The steering worm of a field robot runs in two angular contact bearings. This part closes the housing at the worm's free end and holds the bearing there.

Datum: the housing's flat outer face, z = 0, positive outward.

- Housing bore 26 mm; two M4 threads, 17.5 mm either side of its centre. The flat face ends 23 mm from the centre at the housing's rounded back corner, and 25 mm from it at the top.
- Bearing 10 x 26 x 8, its outer side at z = -8. The shaft ends flush with it and turns.
- A peelable shim, 19 x 26 and about 0.5 mm thick, lies on the outer ring to remove end play.
- Thrust: 1.5 kN in steering, 3.9 kN at peak.
- Must keep out rain and hold in grease.
- 36 a year.

Everything here is round but the screws, so the cap is turned from 6061 bar and drilled in a jig.

A 25.94 mm spigot reaches 7.5 mm into the bore. With the 0.5 mm shim it just meets the outer ring, so peeling the shim sets the bearings' play while the flange still closes on the housing. The spigot's end is recessed, 20 mm across and 2.5 mm deep. Only its rim presses, on the outer ring, and the turning shaft and inner ring run clear.

The flange is 44 mm across, which stays 1 mm inside the nearest edge and leaves a wide ring for sealant. It is 5 mm thick, and 10 mm with the solid part of the spigot. At peak thrust the two M4 screws share 3.9 kN, just under 2 kN each, which is within their usual preload.

CAD program (CadQuery, mm):

```python
"""Worm cap."""

import cadquery as cq

CLEAR = {3: 3.4, 4: 4.5, 5: 5.5, 6: 6.6, 8: 9, 10: 11}
SHIM = 0.5
# (diameter, z)
WORM_CAP = [(25.94, SHIM - 8), (25.94, 0), (44, 0), (44, 5), (0, 5), (0, -5), (20, -5), (20, SHIM - 8)]
WORM_CAP_SCREWS = [(0, 17.5), (0, -17.5)]


def make_worm_cap():
    return (
        cq.Workplane("XZ")
        .polyline([(d / 2, z) for d, z in WORM_CAP])
        .close()
        .revolve(360, (0, 0), (0, 1))
        .faces(">Z")
        .edges()
        .chamfer(1)
        .faces("<Z")
        .edges(cq.selectors.RadiusNthSelector(-1))
        .chamfer(0.5)
        .faces(">Z")
        .workplane(origin=(0, 0, 0))
        .pushPoints(WORM_CAP_SCREWS)
        .hole(CLEAR[4])
    )


result = make_worm_cap()
```
